A pump rotor runs at 60,000 rpm in greased ball bearings. The upper one needs a holder that lets it move slightly and damps vibration. Heights are from the bearing's upper face.

- Bearing: 22 mm outside, 6 mm wide. Its outer ring is fixed in the holder and pushes up with 33 to 47 N; the inner ring, 13.8 mm across, turns.
- Shaft above the bearing: 13 mm across.
- Pocket in the motor housing: 30 mm bore, from 8.7 mm below the datum to 3 mm above, open at the top.
- A plate covers the pocket. Its recess, 27 mm across and 1.15 mm deep, holds a rubber ring of 24 mm bore and 1.5 mm cord, which takes the push.
- No metal contact with pocket or plate in normal running. A knock may move the holder 0.1 mm sideways or 0.2 mm up before metal stops it.
- Lead the bearing's heat outward.
- Backing vacuum, baked at up to 100 °C. Quantity: 1,000 a year.

Rubber has to carry the bearing in normal running, with metal close behind it for knocks. The holder is 29.8 mm across, so it meets the 30 mm pocket after 0.1 mm.

Two outside grooves hold O-rings of 1.5 mm cord. Their floors, 27.3 mm across, leave 1.35 mm in the pocket, a 10% squeeze. They lie 6 mm apart, one near each end, which resists tilting. Grease between them can lead heat across the narrow gap.

The bearing presses into a 21.99 mm bore against a lip. The lip's 19 mm hole clears the turning inner ring, so only the outer ring bears on it. The lip is 2.8 mm thick and ends 0.2 mm below the cover plate, which sets the upward stop.

The holder is turned from 303 stainless and its bore ground, because the press fit is only 0.01 mm. A 100 °C bake can take all of that; the push then holds the ring.

The model, in build123d:

```python
"""Upper bearing holder. The push goes from the outer ring through the lip and the rubber ring to the cover plate.

Heights here are from the holder's lower end; the bearing's upper face, the brief's datum, is at 8.2.
"""

from build123d import *

CLOSE = 0.005
EDGE = 0.5
FINE_W = 2
UPPER_BEARING = (10, 22, 6)
FIXED_SEAT_R = UPPER_BEARING[1] / 2 - CLOSE
SEAT_R, FLOAT, HOLDER_H, LIP_R, LIP_H = 15, 0.1, 11, 9.5, 2.8
DAMPER_R = 13.65
DAMPER_AT = (1.5, 7.5)
CUT = Mode.SUBTRACT


def revolved(*points, mode=Mode.ADD):
    with BuildSketch(Plane.XZ) as profile:
        Polygon(*points, align=None)
    revolve(profile.sketch, Axis.Z, mode=mode)


def ring(inner, outer, low, high, mode=Mode.ADD):
    revolved((inner, low), (outer, low), (outer, high), (inner, high), mode=mode)


def circles(body, *places):
    """The round edges at these (radius, height)."""
    return [e for e in body.edges().filter_by(GeomType.CIRCLE)
            if any(abs(e.radius - r) + (e.arc_center - (0, 0, z)).length < 1e-4 for r, z in places)]


seat = FIXED_SEAT_R
lip = LIP_H

outer = SEAT_R - FLOAT
with BuildPart() as body:
    ring(LIP_R, outer, 0, HOLDER_H)
    ring(0, seat, 0, HOLDER_H - lip, CUT)
    chamfer(circles(body, (outer, 0), (outer, HOLDER_H), (seat, 0)), EDGE)
    for z in DAMPER_AT:
        ring(DAMPER_R, SEAT_R, z, z + FINE_W, CUT)

result = body.part
```
